On a folding drone arm, this part joins a wide metal socket to the slim arm tube. Take the socket's end face as datum. The socket is 49 mm outside, with a turned 45 mm bore running 45 mm in from that face, and has a 3.3 mm cross hole on its left and right, 15 mm in. The tube is stock 30 x 1 mm, true to 0.15 mm. Its square end lies 42 mm outward of the datum and its bend begins at 85 mm. A 3.3 mm hole in its underside, at about 73 mm, sets its roll. A rotor lifts with up to 82 N at 402 mm. Power leads with a plug of 15.5 x 8.1 mm pass through the middle. It flies in rain, and we need 300 a year.

The moment at the socket's face is 82 x 0.402 = 33 N m, small for these diameters, so mass and good bonding decide the shape. Every surface is round about one axis, so I turn it from thick 6061 tube.

A 44.9 mm spigot goes 25 mm into the socket and leaves 0.05 mm a side for adhesive. A 47 mm shoulder stops it on the face. Bored to 42.5 mm, the spigot bends with 33,000 / 1,750 = 19 MPa. The tube sits 42 mm deep against an inner shoulder. Its seat is 30.3 mm, since stock tube needs the wider gap. The outside tapers from 47 to 31.9 mm, so the wall thins toward the mouth and passes the load into the tube gradually. The 28 mm hole at the shoulder matches the tube's bore and lets the plug through. Cross holes take rivets at both joints; they fix the roll and back up the adhesive.

CAD program (CadQuery, mm):

```python
"""Arm cone. It lies along x, which points outward, with z up; the socket's end face is at x = 63."""

import math
import cadquery as cq

GLUE = 0.1
TUBE_GLUE = 0.3  # round stock tube, which strays by 0.15; glass beads in the epoxy keep the gap even
JOINT_D = 54
SOCKET_END = 63
SOCKET_BORE = 45
RIVET_X = 48
RIVET_HOLE = 3.3
TUBE_D = 30
TUBE_WALL = 1
TUBE_START = 105
CONE_START, CONE_END, CONE_SHOULDER = 38, 147, TUBE_D - 2 * TUBE_WALL
CONE_OUTSIDE = ((CONE_START, 44.1), (CONE_START + 0.7, SOCKET_BORE - GLUE), (SOCKET_END, SOCKET_BORE - GLUE), (SOCKET_END, 47), (70, 47), (CONE_END, 31.9))
CONE_HOLLOW = ((CONE_START, 42.5), (78, 42.5), (TUBE_START - 4, 38.2), (TUBE_START - 2, 34), (TUBE_START - 2, CONE_SHOULDER))
CONE_SEAT = ((TUBE_START, CONE_SHOULDER), (TUBE_START, TUBE_D + TUBE_GLUE), (CONE_END - 0.6, TUBE_D + TUBE_GLUE), (CONE_END, TUBE_D + TUBE_GLUE + 0.4))
CONE_TAPER = math.atan((CONE_OUTSIDE[4][1] - CONE_OUTSIDE[5][1]) / 2 / (CONE_END - CONE_OUTSIDE[4][0]))
CONE_RIVET_X = 136  # from below; it sets the tube's roll, and holds it if the glue fails


def turned(outside, inside):
    """The half section of a round piece along x."""
    points = [(x, d / 2) for x, d in (*outside, *reversed(inside))]
    return cq.Workplane("XY").polyline(points).close()


CONE_RIVET = cq.Plane(
    origin=(CONE_RIVET_X, 0, -CONE_OUTSIDE[5][1] / 2 - (CONE_END - CONE_RIVET_X) * math.tan(CONE_TAPER)),
    xDir=(0, 1, 0),
    normal=(math.sin(CONE_TAPER), 0, -math.cos(CONE_TAPER)),
)

socket_rivets = cq.Workplane("XZ", origin=(RIVET_X, 0, 0)).circle(RIVET_HOLE / 2).extrude(JOINT_D / 2, both=True)
tube_rivet = cq.Workplane(CONE_RIVET).circle(RIVET_HOLE / 2).extrude(5, both=True)

cone = (
    turned(CONE_OUTSIDE, CONE_HOLLOW + CONE_SEAT)
    .revolve(360, (0, 0, 0), (1, 0, 0))
    .cut(socket_rivets)
    .cut(tube_rivet)
)

result = cone
```
